The flange carries a servo motor on its machine and holds the front bearing. Distances are from the mounting face.

- Machine: 60 square face, bore for a 50 h7 x 3 pilot, four M5 screws on a 70 circle, on the diagonals. Their 8.5 heads are reached from behind.
- Bearing 15 x 35 x 11: from 1 in front to 10 behind. It loads the flange with 313 N radially, 114 N forward and 34 N rearward.
- A 20 diameter slinger turns from 1 to 2 in front.
- Housing: 57 bore, end face 10 behind, 60 across. The joint must be watertight.
- Four M3 screws from behind pull with up to 3.1 kN each at (26.5, 16.5) and its quarter turns, seen from behind; tips end 1.5 behind.
- Windings begin 13.8 behind.
- Torque 3.8 N m; 105 °C.
- 20,000 a year.

The bearing must run true to both pilot and housing, in a shape with pockets and hollow corners. At 20,000 a year I die cast it in A380 and turn only the fits.

The 35 seat ends in a front lip 2 thick, which takes the forward thrust. A 37 x 1.6 groove behind the bearing takes a circlip for the rearward thrust. The recess in front is 25 across, so the slinger has 2.5 all round.

A 56.98 spigot, 3.5 long, centres the housing. Its groove has a root of 55.4, which leaves 0.8 for a 1 mm O-ring: 20 % squeeze. The spigot ends at 13.5, clear of the windings.

The M3 holes are tapped right through, giving about 8 mm of engagement. They lie outside the O-ring, so they need no seal. A cored pocket between bearing hub and spigot keeps thick metal out of the casting. Behind the 6 mm flange plate the corners are hollow, for the M5 heads.

The model, in build123d:

```python
"""Front flange."""

import math
from build123d import *

SQUARE, FLANGE_T, FLANGE_R = 60, 6, 5
PILOT_D, PILOT_H = 50, 3
MOUNT_CIRCLE, MOUNT_HOLE = 70, 5.5
RECESS_D = 25
RECESS_AT = -1
HOUSING_AT = 10
FLAT_W, HOLLOW_R, EDGE_R = 39, 5.5, 1.5
TIE = (26.5, 16.5)
DRAFT = 1
STOCK = 0.5
CHAMFER = 0.3
SLIP = 0.02
BORE = 57
SPIGOT_L = 3.5
SEAL_Z = 1.2
SEAL_W = 1.3
SEAL_ROOT = BORE - 1.6
FRONT_BEARING = (15, 21.4, 22, 35, 11)
FRONT_BEARING_AT = RECESS_AT
FRONT_HUB_AT = HOUSING_AT + SPIGOT_L
SEAT_RELIEF_D = 30.5
CLIP_AT, CLIP_GROOVE, CLIP_SLOT = FRONT_BEARING_AT + FRONT_BEARING[4], 37, 1.6  # DIN 472


def four_of(x, y):
    return [(x, y), (-y, x), (-x, -y), (y, -x)]


def turned(profile):
    """A solid of revolution from corners (r, z), or (r, z, fillet)."""
    with BuildPart() as part:
        with BuildSketch(Plane.XZ) as section:
            Polygon(*[p[:2] for p in profile], align=None)
            for r, z, radius in (p for p in profile if len(p) == 3):
                fillet(section.vertices().sort_by_distance((r, z))[0], radius)
        revolve(axis=Axis.Z)
    return part.part


def closed(profile, r=0):
    """The solid between an open profile and the radius r."""
    return turned([(r, profile[0][1]), *profile, (r, profile[-1][1])])


def tube(outside, inside, length, z=0):
    return closed([(outside / 2, z), (outside / 2, z + length)], inside / 2)


def drafted(sketch, amount, angle):
    """The faces of a sketch, extruded with walls that lean inward."""
    plane = sketch.workplanes[0] if amount > 0 else -sketch.workplanes[0]
    with BuildPart() as part:
        for face in sketch.sketch.faces():
            prism = extrude(face, abs(amount), dir=plane.z_dir, mode=Mode.PRIVATE).solid()
            add(prism.draft(prism.faces().filter_by(plane, reverse=True), plane, angle))
    return part.part


def body_outline():
    with BuildSketch() as outline:
        Rectangle(SQUARE, FLAT_W)
        Rectangle(FLAT_W, SQUARE)
        fillet(outline.vertices().sort_by_distance((0, 0))[4:], EDGE_R)
        fillet(outline.vertices().sort_by_distance((0, 0))[:4], HOLLOW_R)
    return outline.sketch


def body_blank(end):
    """The body's outline as cast, from the parting face to z = end."""
    with BuildSketch(Plane.XY.offset(-STOCK)) as outline:
        add(body_outline())
    return drafted(outline, end + STOCK, DRAFT)


def spigot_blank(seam, way, d=BORE, length=SPIGOT_L):
    return closed([(d / 2 + STOCK, seam), (d / 2 + STOCK - 0.2, seam + way * (length + STOCK))])


def spigot(seam, way, d=BORE, length=SPIGOT_L):
    """The turned outline of a spigot, from its end to the seam."""
    return journal(d - SLIP, seam + way * length, seam)


def seal_z(seam, way):
    return seam + way * (SEAL_Z + SEAL_W / 2)


def spigot_cut(seam, way, d=BORE, length=SPIGOT_L, seal=True):
    """What the lathe takes off round a cast spigot."""
    end = seam + way * length
    with BuildPart() as cut:
        add(closed([(0, end + way), (0, end), *spigot(seam, way, d, length)], SQUARE))
        if seal:
            add(tube(SQUARE, SEAL_ROOT, SEAL_W, seal_z(seam, way) - SEAL_W / 2))
    return cut.part


def seat(d, mouth, floor):
    """The outline of a bore with a chamfered mouth."""
    return [(d / 2 + CHAMFER, mouth), (d / 2, mouth + math.copysign(CHAMFER, floor - mouth)), (d / 2, floor)]


def journal(d, end, shoulder, edge=CHAMFER):
    """The outline of a shaft step with a chamfered end."""
    return [(d / 2 - edge, end), (d / 2, end + math.copysign(edge, shoulder - end)), (d / 2, shoulder)]


FRONT_SEAT = [*seat(FRONT_BEARING[3], FRONT_HUB_AT, FRONT_BEARING_AT), (SEAT_RELIEF_D / 2, FRONT_BEARING_AT),
              (SEAT_RELIEF_D / 2 - 0.5, FRONT_BEARING_AT - 0.2), (RECESS_D / 2, FRONT_BEARING_AT - 0.2), (RECESS_D / 2, -PILOT_H - 1)]


def flange_casting():
    with BuildPart() as casting:
        with BuildSketch(Plane.XY.offset(-STOCK)) as square:
            RectangleRounded(SQUARE, SQUARE, FLANGE_R)
        add([drafted(square, FLANGE_T + STOCK, DRAFT), body_blank(HOUSING_AT + STOCK), spigot_blank(HOUSING_AT, 1)])
        front, back = -PILOT_H - STOCK, FRONT_HUB_AT + STOCK
        add(closed([(PILOT_D / 2 + 0.3, front), (PILOT_D / 2 + STOCK, 0), (22, back)]))  # pilot and bearing hub
        add(turned([(20.3, back), (21, 4, 1.5), (25.5, 4, 1.5), (26.2, back)]), mode=Mode.SUBTRACT)  # cored pocket
        add(closed([(RECESS_D / 2 - 0.3, front), (RECESS_D / 2 - STOCK, RECESS_AT + STOCK), (16.7, RECESS_AT + STOCK, 0.8), (17.2, back)]),
            mode=Mode.SUBTRACT)  # cored recess and seat
    return casting.part


with BuildPart() as flange:
    add(flange_casting())
    add(spigot_cut(HOUSING_AT, 1), mode=Mode.SUBTRACT)
    add(closed(journal(PILOT_D, -PILOT_H, 0), SQUARE), mode=Mode.SUBTRACT)
    split(bisect_by=Plane.XY.offset(-PILOT_H), keep=Keep.TOP)
    add(closed(FRONT_SEAT), mode=Mode.SUBTRACT)
    add(tube(CLIP_GROOVE, 0, CLIP_SLOT, CLIP_AT), mode=Mode.SUBTRACT)
    with PolarLocations(MOUNT_CIRCLE / 2, 4, 45):
        Hole(MOUNT_HOLE / 2)
    with Locations(four_of(*TIE)):
        Hole(3 / 2)  # M3

result = flange.part
```
